The fan and the lamps of an outdoor hood each have a rotary control on the underside, near the front. Design the knob for both: two per hood, 3,000 a year.

Distances run down from the outer face of the control cover. A 16 mm nut occupies the first 5 mm, and the control's threaded bush, 10 mm in diameter, reaches down to 6.8. The shaft is 6.35 mm in diameter and ends at 19.8, with a flat over its last 11 mm, 2.4 mm from the axis. The hood's lower rim is at 28.8, and the knob must not hang below it.

The two shafts are 70 mm apart, and the nearest walls stand about 38 mm from either axis. Cooks reach up and turn it by feel, often with greasy fingers. It must not slip on the shaft or cut a finger, and it has to come off for service. It sees rain and grill smoke.

Height is the tight dimension. Starting 7.8 mm down, clear of the nut and 1 mm below the bush, a 19 mm long knob ends at 26.8 mm, inside the rim. A diameter of 25 mm leaves about 25 mm for fingers to the walls and 45 mm between knobs.

I turn and knurl it from 6061 aluminium bar, then drill, tap, tumble and anodise it. The form is a cylinder with 1 mm chamfers at both ends, so no sharp edge meets the hand. A smooth side would give greasy fingers nothing to grip, so the side has a straight knurl of 1.6 mm pitch between the chamfers, rolled on the lathe. I turn the side to 24.5 mm, where 48 ridges go round, and the rolling raises them to 25 mm. The grooves are 0.6 mm deep, which leaves crests almost 0.5 mm wide; the tumbling then dulls them.

The bore is 6.4 mm and 13 mm deep; the shaft enters 12 mm. An M4 set screw, 6 mm from the bore's mouth, bears on the shaft's flat, so the drive does not rely on friction round the shaft. A 6 mm long screw has about 5 mm of thread in the wall, and its outer end lies 4 mm below the surface, out of the way of fingers. One hex key removes the knob.

CAD program (FreeCAD, mm):

```python
"""Knob. z = 0 is its upper face, where the bore opens, 7.8 mm below the control cover; z points up."""

import FreeCAD as App
import Part
from FreeCAD import Vector

M4 = 4
KNOB_D, KNOB_H, KNOB_BORE, KNOB_BORE_L, KNOB_SCREW_Z, KNOB_EDGE = 25, 19, 6.4, 13, 6, 1
KNOB_POINT = 0.3 * KNOB_BORE
KNURLS, KNURL_DEPTH = 48, 0.6  # straight, 1.6 mm pitch, rolled on a 24.5 mm blank

bore = Part.Face(Part.makePolygon([
    Vector(0, 0, -KNOB_BORE_L - KNOB_POINT),
    Vector(KNOB_BORE / 2, 0, -KNOB_BORE_L),
    Vector(KNOB_BORE / 2, 0, 0),
    Vector(0, 0, 0),
    Vector(0, 0, -KNOB_BORE_L - KNOB_POINT),
])).revolve(Vector(0, 0, 0), Vector(0, 0, 1), 360)

screw_hole = Part.makeCylinder(M4 / 2, KNOB_D, Vector(0, 0, -KNOB_SCREW_Z), Vector(1, 0, 0))

# 90 degree grooves, which run out in the chamfers
groove = Part.Face(Part.makePolygon([
    Vector(KNOB_D / 2 + KNURL_DEPTH, 0, 0),
    Vector(KNOB_D / 2, KNURL_DEPTH, 0),
    Vector(KNOB_D / 2 - KNURL_DEPTH, 0, 0),
    Vector(KNOB_D / 2, -KNURL_DEPTH, 0),
    Vector(KNOB_D / 2 + KNURL_DEPTH, 0, 0),
])).extrude(Vector(0, 0, -KNOB_H))
knurl = [
    groove.rotated(Vector(0, 0, 0), Vector(0, 0, 1), i * 360 / KNURLS)
    for i in range(KNURLS)
]

result = Part.makeCylinder(KNOB_D / 2, KNOB_H, Vector(0, 0, -KNOB_H))
result = result.makeChamfer(
    KNOB_EDGE, [e for e in result.Edges if isinstance(e.Curve, Part.Circle)]
)
result = result.cut(knurl).cut(bore).cut(screw_hole)

Part.show(result)
```
